Please design the front head of an electric cylinder: it closes the barrel, guides the rod and stops the piston. Datum: the barrel's front face, Z forward.
- Barrel: 124 mm square, bore 100, M12 threads at (±52, ±52). Its ±Y faces have switch slots at X = ±29, up to 10 mm wide and 9.5 mm deep, which must stay open at the head.
- A front flange with an 85 mm opening lies on the head and has to be centred by it. The screws that pass through both allow at most 37 mm between barrel and flange.
- Rod: 56 mm. It runs in a bush, 64 outside and 30 long, and behind a wiper, 66 x 7.
- Rubber ring, 80 x 94 x 8, lying against Z = 0 on the barrel's side.
- The piston's 76 mm crown passes through that ring and must land on metal at Z = 6, with up to 38 kN.
- Grease has to reach the middle of the bush from the +Y side, through an M6 nipple.

It works in dust and splashes. We build 300 a year.

Rod, barrel and flange all take their line from this piece, so the surfaces that centre them matter most. It is milled from 6061 from both ends. The spigot and the bush seat are cut in one set-up, so they share an axis.

The rear spigot is 99.9 mm, and its 94 mm recess holds the rubber ring. A 78 mm pocket, 6 mm deep, takes the piston's crown. Its floor bears about 1,100 mm², or 35 MPa at 38 kN.

The 64 mm bush seat runs from Z = 6 to 36. A 2 mm ledge separates it from the wiper, which sits in an 84.9 mm nose, 9 mm high. The nose enters the flange's opening and centres it, so the wiper adds nothing to the 36 mm between barrel and flange.

The grease way enters at Z = 21, the middle of the bush. Four rounded notches in the ±Y faces continue the barrel's slots.

The model, in CadQuery:

```python
"""Guide head."""

import cadquery as cq

LEAD_IN = 0.5
PLAY = 0.05
CORE = {3: 2.5, 4: 3.3, 5: 4.2, 6: 5, 8: 6.8, 10: 8.5, 12: 10.2}
CLEAR = {3: 3.4, 4: 4.5, 5: 5.5, 6: 6.6, 8: 9, 10: 11, 12: 13.5}
BLOCK_W = 130
BLOCK_R = 8
TIE_HOLES = [(x, y) for x in (-52, 52) for y in (-52, 52)]
FRONT_BUFFER = (80, 94, 8)
SLOT_X = 29
BORE_D = 100
SPIGOT_D = BORE_D - 2 * PLAY
HEAD_H, NOSE_D, NOSE_H = 36, 85, 9
NOTCH_W, NOTCH_H, NOTCH_DEPTH, NOTCH_R, NOTCH_BLEND = 14, 16, 13, 4.5, 3
HEAD_SPIGOT, HEAD_THROAT_D, WIPER, CROWN_ROOM_D = 4, 58, (56, 66, 7), 78
BUSH_D = 64
BUSH_L = 30
BUSH_Z = 6
NIPPLE_THREAD = 8
NOSE_FIT = NOSE_D - 2 * PLAY
SLOT_PLACES = [(x, side) for x in (-SLOT_X, SLOT_X) for side in (-1, 1)]


def rims(body, *circles):
    """The round edges of a part with these (diameter, z)."""
    return body.edges("%CIRCLE").filter(
        lambda e: any(abs(2 * e.radius() - d) < 1e-3 and abs(e.Center().z - z) < 1e-3 for d, z in circles)
    )


def head_notch():
    """Where one of the barrel's slots runs out."""
    return (
        cq.Workplane("XY")
        .box(NOTCH_W, 2 * NOTCH_DEPTH, NOTCH_H, centered=(True, True, False))
        .edges("|Z")
        .fillet(NOTCH_R)
        .faces(">Z")
        .edges()
        .fillet(NOTCH_BLEND)
    )


top = HEAD_H + NOSE_H
nose = cq.Workplane("XY").circle(NOSE_FIT / 2).extrude(top)
spigot = cq.Workplane("XY").circle(SPIGOT_D / 2).circle(FRONT_BUFFER[1] / 2).extrude(-HEAD_SPIGOT)
bore = (
    cq.Workplane("XY")
    .circle(CROWN_ROOM_D / 2)
    .extrude(BUSH_Z)
    .faces(">Z")
    .workplane()
    .circle(BUSH_D / 2)
    .extrude(BUSH_L)
    .faces(">Z")
    .workplane()
    .circle(HEAD_THROAT_D / 2)
    .extrude(top - BUSH_Z - BUSH_L)
)

head = (
    cq.Workplane("XY")
    .box(BLOCK_W, BLOCK_W, HEAD_H, centered=(True, True, False))
    .edges("|Z")
    .fillet(BLOCK_R)
    .faces("|Z")
    .edges()
    .chamfer(LEAD_IN)
    .union(nose)
    .union(spigot)
    .cut(bore)
    .cut(cq.Workplane("XY", origin=(0, 0, top)).circle(WIPER[1] / 2).extrude(-WIPER[2]))
)
head = rims(head, (BUSH_D, BUSH_Z), (SPIGOT_D, -HEAD_SPIGOT), (NOSE_FIT, top), (WIPER[1], top)).chamfer(LEAD_IN)
head = head.cut(cq.Workplane("XY").pushPoints(TIE_HOLES).circle(CLEAR[12] / 2).extrude(HEAD_H))

notch = head_notch()
for x, side in SLOT_PLACES:
    head = head.cut(notch.translate((x, side * BLOCK_W / 2, 0)))

# grease way to the bush
grease = cq.Workplane("XZ", origin=(0, BLOCK_W / 2, BUSH_Z + BUSH_L / 2))
head = head.cut(grease.circle(6 / 2).extrude(NIPPLE_THREAD))
head = head.cut(grease.circle(CORE[6] / 2).extrude(BLOCK_W / 2))

result = head
```
